A robot's gripper closes when a nut is drawn back toward the palm. This screw moves the nut, and must hold the grip when power fails.

Distances run forward from the palm's front face:
- Drive gear, bore 6 mm, with a 2 × 2 × 6 key and bonded to the screw: −19 to −11 mm. A wall stands at −21 mm.
- Flanged bush, bore 8 mm, in the palm. Its flange ends at 1 mm.
- The nut is 14 mm long. Its middle travels from 12 mm (shut) to 28 mm (open).
- Angular contact bearing 8 × 22 × 7: 38 to 45 mm. A wall stands at 46 mm.

The gear brings 3.2 N m at 100 rpm. The nut needs 2,450 N, with peaks of 3,000 N, and should move at 2.5 mm/s. Rain and grit reach the screw. 30 a year.

100 rpm and 2.5 mm/s fix the pitch at 1.5 mm. On an M12 thread that is a slope of about 2.5°, far below the angle of friction, so the grip holds without a brake.

The nut's ends sweep from 5 to 35 mm. The thread runs from 1.2 to 38 mm, so the nut is always fully engaged. Closing pulls the nut back and pushes the screw forward. The thread's front shoulder passes that thrust to the angular contact bearing. Opening is light, and the rear shoulder runs on the bush's flange with 0.2 mm of play. At 3,000 N the thread's core, about 10.2 mm, sees 37 MPa.

The rear end steps down to 8 mm for the bush and 6 mm for the keyed gear. Where the 6 mm end carries the whole torque, shear is 75 MPa on the full section, and more beside the key seat. The key's 4 mm flat alone would see some 300 MPa, so the bond must carry the torque, at about 9 MPa; it also keeps the gear from sliding back.

Stainless 303 needs no plating in the thread and machines well. A journal is turned close to the collet, then the bar is drawn out and threaded.

The model, in CadQuery:

```python
"""Jaw screw. z runs forward along its axis; the palm's front face is at z = 112."""

import cadquery as cq

LEAD_IN = 0.5
SLIP = 0.04
LIGHT_PRESS = 0.008
PRESS = 0.015
KEYS = {6: (2, 2, 1.2), 8: (3, 3, 1.8), 10: (3, 3, 1.8), 16: (5, 5, 3), 20: (3, 3, 1.8), 25: (8, 7, 4)}  # DIN 6885 by shaft: width, height, depth
JAW_MOTOR = (32, 94, 16, 2, 6, 22, 26)  # sizes of the gear motor; the fifth, its shaft's diameter, is also that of the screw's gear end
PALM_Z = (102, 112)
JAW_GEAR_Z = 93
JAW_FACE = 8
NOSE_BLOCK_Z = (150, 168)


def key_seat(shaft, z, length):
    """A shaft's closed keyway, P9, on +x."""
    width, depth = KEYS[shaft][0] - PRESS, KEYS[shaft][2]
    return (
        cq.Workplane("YZ", origin=(shaft / 2 - depth, 0, z))
        .slot2D(length, width, 90)
        .extrude(shaft / 2 + depth)
    )


JAW_THREAD = (PALM_Z[1] + 1.2, NOSE_BLOCK_Z[0])

start, end = JAW_THREAD
screw = (
    cq.Workplane("XY", origin=(0, 0, JAW_GEAR_Z - 1))
    .circle(JAW_MOTOR[4] / 2)
    .extrude(JAW_FACE + 1)
    .faces(">Z")
    .workplane()
    .circle((8 - SLIP) / 2)
    .extrude(start - JAW_GEAR_Z - JAW_FACE)
    .faces(">Z")
    .workplane()
    .circle(12 / 2)
    .extrude(end - start)
    .faces(">Z")
    .workplane()
    .circle((8 + LIGHT_PRESS) / 2)
    .extrude(7)
)
screw = screw.faces("<Z or >Z").edges().chamfer(LEAD_IN)
screw = screw.edges(cq.selectors.RadiusNthSelector(-1)).chamfer(LEAD_IN)
screw = screw.cut(key_seat(JAW_MOTOR[4], JAW_GEAR_Z + JAW_FACE / 2, 6))

result = screw
```
